Between the top plate of a robot's suction gripper and the plate that carries its ejectors, this part keeps the distance and gives a place for two control boxes on opposite sides. Four M8 screws at the corners of a 99 mm square run from one plate to the other and clamp it; each box is 104 mm wide and held at mid-height by two M5 screws 80 mm apart, and the taller one is 68 mm high, with 10 mm of connectors on top. The gripper bends it with 300 N m at most, every gram comes off the payload, and 300 a year don't pay for dies or moulds.

Square tube does all of this as bought: flat sides for the boxes, and a hollow middle for the clamping screws. A 120 × 120 × 6 mm tube of 6061 is sawn to 103 mm, which holds the 78 mm of box and connectors with room at both ends.

The screws run in the tube's inner corners, 0.5 mm from the walls. They place the column, so it needs no flanges, welds or pins.

Bending asks little: with 95,000 mm³ of section modulus, 300 N m gives 3 MPa. The wall follows from the M5 threads, which get 6 mm, or seven turns, and need no nuts inside. They are drilled and tapped in a jig, 53 mm below the upper end, and the piece is powder-coated.

The part in CadQuery (millimetres):

```python
"""Gripper column. z runs downward from the robot's tool flange, so the upper end is at z = 42 and the lower one at z = 145."""

import cadquery as cq

ARM_Z = 42
COLUMN_Z = 145
COLUMN = 120
COLUMN_WALL = 6
COLUMN_R = 10
BOX_SCREWS = [(-40, 95), (40, 95)]
BOX_SCREW_D = 5

inside = COLUMN - 2 * COLUMN_WALL

opening = (
    cq.Workplane("XY", origin=(0, 0, ARM_Z))
    .rect(inside, inside)
    .extrude(COLUMN_Z - ARM_Z)
    .edges("|Z")
    .fillet(COLUMN_R - COLUMN_WALL)
)

screw_holes = (
    cq.Workplane("XZ")
    .pushPoints(BOX_SCREWS)
    .circle(BOX_SCREW_D / 2)
    .extrude(COLUMN, both=True)
)

result = (
    cq.Workplane("XY", origin=(0, 0, ARM_Z))
    .rect(COLUMN, COLUMN)
    .extrude(COLUMN_Z - ARM_Z)
    .edges("|Z")
    .fillet(COLUMN_R)
    .cut(opening)
    .cut(screw_holes)
)
```
